Inside each side of a tracked duct robot, one plate carries a driven axle's inner bearing and the drive motor. Sizes run from the axle's centre, x towards the robot's middle, y up.
- Bearing 28 outside, 8 wide, flush with the outer face; 380 N radial.
- Motor, 42 across, passes through at x 74.9. Its mounting plate lies on the outer face, with M4 threads at ±27, ±18 about the motor. It shifts 4 in all along x to set a chain that pulls 410 N.
- The other side's motor passes at x 213.1, with the same shift.
- Posts to the side frame, with 8 mm spigots 2.5 long and M4 screws: (58, 39.5), (230, 39.5), (144, 0).
- Deck underside at y 50, M4 screws at x 40, 92, 144, 196, 248. Floor top at y −36, screws at x 40, 144, 248.
- A plugged lead needs a 25 hole near (167, 0).
- Round the axle the hull leaves a radius of 33.
- 120 a year.

This plate is mostly a set of positions: bearing, motor and posts must agree, so I mill them from the outer face in one set-up, in 6061-T6. The load is small; 380 N on a seat of 28 by 8 is 1.7 MPa.

Thickness comes from the bearing. 10 mm holds its 8 mm and leaves a 2 mm lip with a 24 mm hole behind the outer ring. It also leaves 3 mm beside the M4 threads in the edges, which go 10 mm deep.

The body is 220 by 86 mm, so deck and floor rest directly on its edges. Towards the axle it narrows to a tongue 40 mm high with a round end, which stays inside the hull's 33 mm radius and leaves 6 mm round the bearing. Fillets of 7 mm ease the step.

Both motor windows are 46 mm high and 50 long, for a 42 mm case that shifts by 4. Four slots take the clamping screws. Two 28 mm holes save weight, and one of them passes the lead.

The part in build123d (millimetres):

```python
"""Bulkhead. Carries the axle's inner bearing and the motor; its edges take deck and floor. z = 0 is its inner face; x starts midway between the axles, so the driven axle is at x = -144, y = 0."""

import math
from build123d import *

LEAD = 0.4  # lead-in chamfer of seats and shaft ends
GAP = 0.2  # tolerance for finding the corners to fillet
PITCH = {3: 0.5, 4: 0.7, 5: 0.8, 6: 1, 12: 1.75}  # ISO 261 coarse threads
CLEAR = {3: 3.4, 4: 4.5, 5: 5.5, 6: 6.6}  # ISO 273 clearance holes
BEARING_D = 28
BEARING_W = 8
BEARING_PRESS = 0.015  # M7: more would close a bearing's play
BEARING_SEAT = BEARING_D - BEARING_PRESS
SHOULDER_D = 24  # behind a 6001's outer ring
WHEELBASE = 288
MIDDLE = WHEELBASE / 2
AXLE_Z = 62
HULL_R, HULL_Z = 48, 70  # the half-round ends
DECK_Z, DECK_T = HULL_Z + HULL_R, 6
FLOOR_Z, FLOOR_T = HULL_Z - HULL_R, 4
CEILING_Z, SOLE_Z = DECK_Z - DECK_T, FLOOR_Z + FLOOR_T  # deck and floor lie on the bulkheads' edges
BULKHEAD_T = 10
BULKHEAD_L = 220
BULKHEAD_END = 40
BULKHEAD_FILLET = 7
BULKHEAD_TOP_BOLTS, EDGE_THREAD = (-104, -52, 0, 52, 104), 10  # they hold the deck down
BULKHEAD_LOW_BOLTS = BULKHEAD_TOP_BOLTS[::2]
POSTS = [(-86, 39.5), (86, 39.5), (0, 0)]  # from the middle between the axles
POST_SPIGOT = 8
POST_SEAT = 3
LEAD_HOLE, LEAD_HOLES = 28, [(-23, 0), (23, 0)]  # they lighten a bulkhead; the second passes the far motor's lead with its plug
CHAIN_PITCH = 8
WHEEL_TEETH, PINION_TEETH, SHORT_LINKS = 20, 10, 34
MOTOR_WINDOW, MOTOR_SLIDE = 46, 4  # the slots' travel sets the short chain's slack
MOTOR_CLAMPS = [(a * 27, b * 18) for a in (1, -1) for b in (1, -1)]


def pitch_radius(teeth):
    return CHAIN_PITCH / 2 / math.sin(math.pi / teeth)


def short_chain_span():
    """The distance of axle and motor at which the short chain closes."""
    span = SHORT_LINKS * CHAIN_PITCH / 4
    for _ in range(20):
        a = math.asin((pitch_radius(WHEEL_TEETH) - pitch_radius(PINION_TEETH)) / span)
        span = (SHORT_LINKS - WHEEL_TEETH * (0.5 + a / math.pi) - PINION_TEETH * (0.5 - a / math.pi)) * CHAIN_PITCH / 2 / math.cos(a)
    return span


SHORT_SPAN = short_chain_span()
MOTOR_U = SHORT_SPAN - MIDDLE  # a side's own motor, from the middle
AXLE = [(-MIDDLE, 0)]  # a side's driven axle; its idler is at the other end
Y = Vector(0, 1, 0)
Z = Vector(0, 0, 1)


def facing(way, points):
    """Places whose z axis looks along way."""
    return [Plane(origin=tuple(p), z_dir=way).location for p in points]


def on_top(z, spots):
    return facing(Z, [(x, y, z) for x, y in spots])


def from_below(z, spots):
    return facing(-Z, [(x, y, z) for x, y in spots])


def drilled(places, d, depth=None):
    with Locations(*places):
        Hole(d / 2, depth)


def seat(places, d, depth=None):
    """A reamed or bored hole with its lead-in."""
    with Locations(*places):
        CounterSinkHole(d / 2, d / 2 + LEAD, depth, 90)


def tapped(places, m, depth=None):
    """A blind thread is drilled three pitches deeper."""
    drilled(places, m, depth)
    if depth:
        drilled(places, m - PITCH[m], depth + 3 * PITCH[m])


with BuildPart() as plate:
    with BuildSketch() as outline:
        with Locations((0, (CEILING_Z + SOLE_Z) / 2 - AXLE_Z)):
            RectangleRounded(BULKHEAD_L, CEILING_Z - SOLE_Z, 2)
        with Locations((-MIDDLE / 2, 0)):
            SlotCenterToCenter(MIDDLE, BULKHEAD_END)
        fillet([v for v in outline.vertices() if abs(v.X + BULKHEAD_L / 2) + abs(abs(v.Y) - BULKHEAD_END / 2) < GAP], BULKHEAD_FILLET)
        with Locations((MOTOR_U, 0), (-MOTOR_U, 0)):  # its own motor, and the tail of the other side's
            SlotCenterToCenter(MOTOR_SLIDE, MOTOR_WINDOW, mode=Mode.SUBTRACT)
        with Locations(*[(MOTOR_U + u, v) for u, v in MOTOR_CLAMPS]):
            SlotCenterToCenter(MOTOR_SLIDE, CLEAR[4], mode=Mode.SUBTRACT)
    extrude(amount=BULKHEAD_T)
    seat(on_top(BULKHEAD_T, AXLE), BEARING_SEAT, BEARING_W)
    drilled(on_top(BULKHEAD_T, AXLE), SHOULDER_D)
    seat(on_top(BULKHEAD_T, POSTS), POST_SPIGOT, POST_SEAT)
    drilled(on_top(BULKHEAD_T, POSTS), CLEAR[4])
    seat(on_top(BULKHEAD_T, LEAD_HOLES) + from_below(0, LEAD_HOLES), LEAD_HOLE)
    for way, z, row in ((Y, CEILING_Z, BULKHEAD_TOP_BOLTS), (-Y, SOLE_Z, BULKHEAD_LOW_BOLTS)):
        tapped(facing(way, [(u, z - AXLE_Z, BULKHEAD_T / 2) for u in row]), 4, EDGE_THREAD)

result = plate.part
```
